Close the rear end of an air gripper's cylinder and stop its piston there. The plug must come out for service with ordinary pliers, and nobody should be able to fit it backwards unnoticed.

From the mounting face inward:
- a wrist-plate spigot may fill the first 2 mm;
- a 34 × 1.5 retaining ring lies from 2 to 3.5;
- the mouth is 34.03 mm across up to a shoulder at 4.7;
- a 20° ramp, 1.2 long, leads into the 32.01 cylinder.

The piston's 18 mm rear boss must stop at 5.6. The boss is 3.6 long; beyond it the piston is 31.9 across. A 1.5 mm air hole enters the cylinder at 9.

The seal is a 29 × 1.5 O-ring. Pressure reaches 0.7 MPa, or 563 N outward, and the piston lands with up to 508 N. Damp air; 2,000 a year.

Every face is round, so the cap is turned from 6061-T6 bar, which stands damp air uncoated.

A flange 33.9 across and 1 mm thick sits between ring and shoulder, with 0.2 mm of end play so that the ring can snap in. Fitted backwards, the cap's 31.9 body fills the place of the ring and stands 0.5 mm out of the gripper.

The O-ring groove is 29.6 across and starts beyond the ramp, so it seals in the cylinder with 20 per cent squeeze.

A 20 mm dish takes the piston's boss. Its floor is 2.1 thick, which puts the stop at 5.6. Even a flat plate that thin, held only at the retaining ring, would see just 1.24 × 0.7 × 17²/2.1² = 57 MPa from the air, and about 80 from the piston's 508 N. The rim ends 0.5 mm short of the piston and leaves the air a way in.

Pliers grip a hub, 10 across and 1.3 high, which ends 0.2 mm short of the spigot's space.

The part in build123d (millimetres):

```python
"""Rear cap. Origin: on the flange's outer face, 3.5 inward of the mounting face; z points into the cylinder"""

from build123d import *

LEAD = 0.3                      # lead-in chamfers and broken edges
SEAL_LEAD = 1.2
BORE_D = 32
MOUTH_D = 34                                    # H9 centring recess, for the adapter's spigot
CAP_T = 5.2
CAP_FLANGE_T = 1                                # between ring and shoulder; a reversed cap stands out and blocks the ring
CAP_END_PLAY = 0.2                              # lets the ring snap in
CAP_DISH_D, CAP_FLOOR_T = 20, 2.1               # takes the piston's rear boss
CAP_HUB_D, CAP_HUB_H = 10, 1.3                  # for pliers to draw the cap; stays clear of the centring recess
CAP_GROOVE = (29.6, 2)
CAP_GROOVE_Z = CAP_FLANGE_T + CAP_END_PLAY + SEAL_LEAD
CAP_D = BORE_D - 0.1
CAP_FLANGE_D = MOUTH_D - 0.1
DOWN = (Align.CENTER, Align.CENTER, Align.MAX)

flange, rim, seal, dish = CAP_FLANGE_D / 2, CAP_D / 2, CAP_GROOVE[0] / 2, CAP_DISH_D / 2
seal_top = CAP_GROOVE_Z + CAP_GROOVE[1]
with BuildPart() as cap:
    with BuildSketch(Plane.XZ):
        Polygon((0, 0), (flange - LEAD, 0), (flange, LEAD), (flange, CAP_FLANGE_T), (rim, CAP_FLANGE_T),
                (rim, CAP_GROOVE_Z), (seal, CAP_GROOVE_Z), (seal, seal_top), (rim, seal_top), (rim, CAP_T - LEAD), (rim - LEAD, CAP_T),
                (dish + LEAD, CAP_T), (dish, CAP_T - LEAD), (dish, CAP_FLOOR_T), (0, CAP_FLOOR_T), align=None)
    revolve(axis=Axis.Z)
    Cylinder(CAP_HUB_D / 2, CAP_HUB_H, align=DOWN)
    chamfer(cap.faces().sort_by(Axis.Z)[0].edges(), LEAD)

result = cap.part
```
